Gloved fingers work a thermal cycler through this sloping top cover, which carries its keys and display and meets 20 mL spills and 70% ethanol. From the middle of the flat face's rear edge (x to the user's left, y down the 17 degree slope), it takes a 0.5 mm overlay 131.5 mm long, a 130 x 37 mm view centred at y 31.5, 18 caps of 15 x 7 mm (x 0, ±26.3, ±52.6 at y 71.5; x 0, ±26.3 at y 87, 99, 111, 123; one at 69, 111) and four of 7 x 7 mm, 12 mm round (-61, 111). The key board and display hang with their boards 8.5 mm below the face, a 19 mm board tongue leaves rightward at y 76, chassis walls at x ±84.5 offer M3 nuts at y -25 and 105, 17 and 16 mm down, the case's flanks, fitted afterwards, end at ±87.3 in edges 2.5 mm thick with 15 mm of hollow behind them for screw heads, and 3,000 are needed yearly. A 0.5 mm rubber membrane glued to the underside shuts the key openings, and a clear window glued on the overlay covers the display's. The deck behind ends at y -49; the bowed front ends 90 mm above the bench, over a louvre.

Twenty-two key openings, a display and two boards must line up with each other, so one moulding locates them all. It is PC-ABS, flame retardant because live electronics lie below, with 2.5 mm walls and 0.7 degree draft.

The face has a recess 0.5 mm deep, so the overlay lies flush. Key openings leave 0.4 mm round each cap, and the display opening is 131 x 38 mm.

Twelve bosses, 5.8 mm across, reach down 6 mm from the underside and set both boards 8.5 mm below the face. Their 2.3 mm bores stop 1 mm under the recess, so none of them opens to the wet side.

The side walls hang outside the chassis walls and are cut off 22 mm down. Four 3.4 mm holes take screws straight into the nuts; they lie across the mould's opening direction and need core pins. A notch 20 mm wide in the right wall lets the board's tongue out. It ends inward at x -80, which opens the wall and clears the boss at (-75, 76) by 2 mm. Centred on the chassis wall, the same notch would reach x -74.5 and cut the last 2 mm off that boss, so that only about 40% of the seat beside the tongue would be left.

The part in CadQuery (millimetres):

```python
"""Console."""

import math
import cadquery as cq

WALL = 2.5
RIB = 1.5
DRAFT = 0.7
HALF = 105  # half the case's width
SEAM = (5, 162), (175, 141.5), (349, 90)  # (y, z) in the case; the last point is the console's lower front corner
SERIAL = 279.5, 114.5
BOW_R, NOSE_LEAN = 845, 3.5  # the console's front
DESK_AT, DESK_TILT, DESK_R, DESK_HALF = (213.5, 158.5), 17, 265, 87
DESK = cq.Location((0, *DESK_AT), (1, 0, 0), -DESK_TILT)
OVERLAY_L = 131.5
OVERLAY_T = 0.5
VIEW_W, VIEW_L, VIEW_Y = 130, 37, 31.5
KEY_W = 15
KEY_L = 7
KEY_PITCH = 26.3
KEY_ROWS = (87, 99, 111, 123)
SOFT_KEY_Y = 71.5
KEYS = [(k * KEY_PITCH, SOFT_KEY_Y) for k in (2, 1, 0, -1, -2)] + [(k * KEY_PITCH, y) for y in KEY_ROWS for k in (1, 0, -1)] + [(69, KEY_ROWS[2])]
ARROWS = [(-61 + dx, KEY_ROWS[2] + dy) for dx, dy in ((0, -12), (12, 0), (-12, 0), (0, 12))]
PCB_Z = -8.5
KEYBOARD_SCREWS = (39.5, 79), (-39.5, 79), (13, 79), (13, 111), (-13, 111), (52, 111), (-61, 111), (-75, 76)
DISPLAY_SCREWS = [(x, VIEW_Y + y) for x in (-76, 76) for y in (-24, 24)]
DESK_SCREWS = ((-25, -17), (105, -16))
DESK_DEPTH = 22
SOCKET_Y = (DESK.inverse * cq.Location((-HALF, *SERIAL))).toTuple()[0][1]
CRADLE_X = 84.5


def tan(angle):
    return math.tan(math.radians(angle))


def level(z):
    return cq.Workplane("XY", origin=(0, 0, z))


def console_body(inset):
    """The desk's flat and its rounded rear, ended by the bowed front."""
    r = DESK_R - inset
    nose = DESK.inverse * cq.Location((0, *SEAM[2]), (1, 0, 0), NOSE_LEAN)
    bow = nose * cq.Location((0, -math.sqrt(BOW_R**2 - DESK_HALF**2), 0))
    return (
        cq.Workplane("YZ")
        .moveTo(0, -inset)
        .lineTo(160, -inset)
        .lineTo(160, -90)
        .lineTo(-60, -90)
        .lineTo(-60, math.sqrt(r**2 - 60**2) - DESK_R)
        .threePointArc((-30, math.sqrt(r**2 - 30**2) - DESK_R), (0, -inset))
        .close()
        .extrude(200, both=True)
        .intersect(cq.Workplane("XY").cylinder(400, BOW_R - inset).val().moved(bow))
    )


def tapered(half, top, slope):
    """All between two side planes, +-half at the height top, that close in downward by slope degrees."""
    points = [(s * (half + dz * tan(slope)), top + dz) for s, dz in ((1, 50), (-1, 50), (-1, -90), (1, -90))]
    return cq.Workplane("XZ").polyline(points).close().extrude(400, both=True)


def windows(w, l, r, at):
    """Drafted openings with round corners, as deep as the wall."""
    sketch = cq.Sketch().rect(w, l).vertices().fillet(r)
    window = level(-WALL).placeSketch(sketch).extrude(WALL, taper=DRAFT).val()
    return cq.Workplane("XY").pushPoints(at).eachpoint(lambda loc: window.moved(loc))


bosses = [*KEYBOARD_SCREWS, *DISPLAY_SCREWS]

# outer form, with its sloped rear end
rear = cq.Workplane("YZ").polyline([(-49, 5), (-46, -90), (200, -90), (200, 5)]).close().extrude(200, both=True)
part = console_body(0).intersect(tapered(DESK_HALF, 0, DRAFT)).intersect(rear)

# inside and underside
inside = console_body(WALL)
part = part.cut(inside.intersect(tapered(CRADLE_X, -8, -DRAFT)))
part = part.cut(inside.intersect(level(-DESK_DEPTH).rect(400, 400).extrude(-90)))
below = cq.Workplane("XY").box(900, 900, SEAM[2][1], centered=(True, True, False))
part = part.cut(below.val().moved(DESK.inverse))

# overlay, keys and display
part = part.cut(level(-OVERLAY_T).center(0, OVERLAY_L / 2).rect(180, OVERLAY_L + 0.2).extrude(1))
part = part.cut(windows(KEY_W + 0.8, KEY_L + 0.8, 1.9, KEYS))
part = part.cut(windows(KEY_L + 0.8, KEY_L + 0.8, 1.9, ARROWS))
part = part.cut(windows(VIEW_W + 1, VIEW_L + 1, 1.5, [(0, VIEW_Y)]))

# bosses, ribs and screw holes
part = part.union(level(-WALL).pushPoints(bosses).circle(5.8 / 2).extrude(PCB_Z + WALL, taper=DRAFT))
part = part.union(level(-WALL).pushPoints([(0, -2), (0, -18)]).rect(164, RIB).extrude(-14, taper=DRAFT))
part = part.cut(level(PCB_Z).pushPoints(bosses).circle(2.3 / 2).extrude(7))
part = part.cut(cq.Workplane("YZ").pushPoints(DESK_SCREWS).circle(3.4 / 2).extrude(200, both=True))

# for the board's tongue; ends at x -80, clear of the boss beside it
tongue = 20 + 2 * 30 * tan(3)
part = part.cut(level(PCB_Z + 2 - 30).center(-90, SOCKET_Y).rect(tongue, tongue).extrude(30, taper=3))

result = part
```
